A welding head is tilted by hand, up to 45° each way, and then locked. You design the fixed half of that joint; 200 a year. Datum: the tilt axis, and the face of the plate that carries your part.

- The turning half is a stainless plug, 59.96 mm in diameter, ending 25 mm from the plate. Its collar, 68 mm across and 5 mm thick, lies against the plate and must be kept from coming out. A mark on the plug's free end points straight down when the head is upright.
- The plate has holes for three M6 screws: 38 mm below the axis, 35 mm to front and rear, and 24 mm above it, 36 mm to the rear.
- A hand lever with an M8 stud, 60 mm long and threaded over its last 30 mm, comes from the front. It gives 4 N·m.
- Above the axis 90 mm are free.

Head and hoses turn the joint with up to 15 N·m. The setter reads the angle in 5° steps.

A slit clamp round the plug locks at any angle with one lever. 4 N·m on M8 pulls with about 4 / (0.2 x 0.008) = 2,500 N. At a friction of 0.15 that holds 2 x 0.15 x 2,500 x 0.03 = 22.5 N·m, less what closing the slit takes. To be tested.

It is milled from 25 mm 6061-T6 plate, 108 x 90 mm, and slit after boring so that the 60 mm bore stays round. A recess of 68.5 x 5.1 mm shuts the collar in with 0.1 mm of play.

The 6 mm slit runs upward from the bore. The M8 screw crosses it 47 mm above the axis, through a 9 mm hole in the front jaw into a thread in the rear one, where 12 mm engage. The upper M6 screw holds only the rear jaw, so the front one is free to close.

Ticks every 5° are engraved below the bore, longer at every 15°.

The model, in build123d:

```python
"""Fixed seat. A slit clamp, drawn from the tilt axis and the plate's face: x up, y to the front, z away from the plate.

UP, DOWN and BACK are the program's +z, -z and +y, not the machine's.
"""

import math
from build123d import *

UP = (0, 0, 1)
DOWN = (0, 0, -1)
BACK = (0, 1, 0)
HIGH = (Align.CENTER, Align.CENTER, Align.MAX)
PITCH = {3: 0.5, 4: 0.7, 5: 0.8, 6: 1, 8: 1.25, 12: 1.75, 20: 2.5}
CLEAR = {3: 3.4, 4: 4.5, 5: 5.5, 6: 6.6, 8: 9}
CORE = {3: 2.5, 4: 3.3, 5: 4.2, 6: 5, 8: 6.8}
LEAD_IN = 0.5
SEAT_T = 25
SEAT_D = 60
COLLAR_D = 68
COLLAR_T = 5
TILT = 45
SEAT_W = 90
SEAT_H = (-50, 58)
CLAMP_Z = 47
SLIT = 6
SEAT_SCREWS = [(-35, -38), (35, -38), (36, 24)]
TICK_W = 1
TICK_DEEP = 0.3
TILT_SCALE = [(180 + angle, 32, 35 if angle % 15 else 38) for angle in range(-TILT, TILT + 1, 5)]


def facing(way, points):
    """Places at the points whose z looks the given way."""
    return [Plane(tuple(p), z_dir=way).location for p in points]


def block(xs, ys, zs, mode=Mode.ADD):
    with Locations((sum(xs) / 2, sum(ys) / 2, sum(zs) / 2)):
        Box(abs(xs[1] - xs[0]), abs(ys[1] - ys[0]), abs(zs[1] - zs[0]), mode=mode)


def about(size):
    return -size / 2, size / 2


def drill(way, points, d, depth, lead_in=False):
    """Holes from a face that looks the given way."""
    with Locations(*facing(way, points)):
        Cylinder(d / 2, depth, align=HIGH, mode=Mode.SUBTRACT)
        if lead_in:
            Cone(d / 2, d / 2 + LEAD_IN, LEAD_IN, align=HIGH, mode=Mode.SUBTRACT)


def tap(way, points, thread, depth):
    """Blind threads, with the tap drill's run-on under them."""
    drill(way, points, CORE[thread], depth + math.ceil(2 * PITCH[thread]))
    drill(way, points, thread, depth)


def rounded(plane, points, w, h, r, depth, mode=Mode.SUBTRACT):
    """Rectangles with round corners, from the plane along its normal."""
    with BuildSketch(plane) as shape:
        with Locations(*points):
            RectangleRounded(w, h, r)
    extrude(shape.sketch, depth, dir=plane.z_dir, mode=mode)


def engrave(ticks):
    with BuildSketch(Plane.XY.offset(SEAT_T)) as marks:
        for angle, inner, outer in ticks:
            with PolarLocations((inner + outer) / 2, 1, angle):
                SlotCenterToCenter(outer - inner, TICK_W)
    extrude(marks.sketch, -TICK_DEEP, mode=Mode.SUBTRACT)


with BuildPart() as seat:
    rounded(Plane.XY, [(sum(SEAT_H) / 2, 0)], SEAT_H[1] - SEAT_H[0], SEAT_W, 6, SEAT_T, Mode.ADD)
    drill(UP, [(0, 0, SEAT_T)], SEAT_D, SEAT_T, lead_in=True)
    drill(DOWN, [(0, 0, 0)], COLLAR_D + 0.5, COLLAR_T + 0.1)
    block((0, SEAT_H[1]), about(SLIT), (0, SEAT_T), Mode.SUBTRACT)
    drill(BACK, [(CLAMP_Z, SEAT_W / 2, SEAT_T / 2)], CLEAR[8], SEAT_W / 2)
    tap(BACK, [(CLAMP_Z, -SLIT / 2, SEAT_T / 2)], 8, 20)
    tap(DOWN, [(z, -y, 0) for y, z in SEAT_SCREWS], 6, 13)
    engrave(TILT_SCALE)

result = seat.part
```
